- Enters a thin vein and leads the blood into a plastic hub.
- Size 23G, 0.6 mm outside, to ISO 9626; point to ISO 7864.
- Datum: the hub's front face. 19 mm must stand free ahead of it.
- Behind the face the hub has a glue seat 7.5 mm deep, narrowing from 0.76 to 0.66 mm, with a ledge at its floor round a 0.4 mm hole.
- Pull along the axis: 34 N. Push at skin entry: about 1 N.
- Draws under up to 0.7 bar of vacuum; a 4 ml sample should take no more than 40 s.
- Touches blood; sterilised with ethylene oxide, used once.
- 5 million a year.

Drawn 304 tube is cut to 26.5 mm: 19 free and 7.5 in the hub. It is then ground, electropolished and lubricated.

The outside is fixed, so flow depends on the wall. At 0.1 mm the bore is 0.4 mm, the same as the hub's hole, which leaves no step. A 0.32 mm bore would pass only 41 % as much, since flow goes with the fourth power.

The thin wall leaves 0.157 mm² of steel, and 34 N puts 216 MPa on it. Soft 304 yields at about 230 MPa, so hard-drawn tube is specified. As a strut with 19 mm free it buckles at about 6.7 N, well above the 1 N of entry.

The main bevel is 12°, which makes the point about 2.5 mm long. Two 25° side facets, turned 45° to either side, form the cutting tip. All three are plane, as a grinding wheel leaves them.

The model, in CadQuery:

```python
"""Needle."""

import math
import cadquery as cq

NEEDLE_D, NEEDLE_FREE, NEEDLE_SEAT = 0.6, 19, 7.5
NEEDLE_WALL, NEEDLE_BEVEL, LANCET_BEVEL, LANCET_SWEEP = 0.1, 12, 25, 45


def point_facets(tip, d, bevel):
    """The main bevel and the two lancets of a point, each as its edge in plan, its height and its angle."""
    back, aside = math.sin(math.radians(LANCET_SWEEP)), math.cos(math.radians(LANCET_SWEEP))
    return [([(tip + d / 2, -1), (tip + d / 2, 1)], -d / 2, bevel),
            ([(tip - back, -aside), (tip, 0)], -d / 2, LANCET_BEVEL),
            ([(tip, 0), (tip - back, aside)], -d / 2, LANCET_BEVEL)]


d = NEEDLE_D
wall = NEEDLE_WALL
butt = -NEEDLE_SEAT
tip = NEEDLE_FREE
bevel = NEEDLE_BEVEL

# the tube starts out longer than the needle; the facets cut it to the tip
tube = (
    cq.Workplane("YZ", origin=(butt, 0, 0))
    .circle(d / 2)
    .circle(d / 2 - wall)
    .extrude(tip + d - butt)
)
for (a, b), z, angle in point_facets(tip, d, bevel):
    edge = cq.Plane(origin=(*a, z), xDir=(b[0] - a[0], b[1] - a[1], 0), normal=(0, 0, 1))
    waste = cq.Workplane(edge).transformed(rotate=(angle, 0, 0)).rect(20, 20).extrude(10)
    tube = tube.cut(waste)

result = tube
```
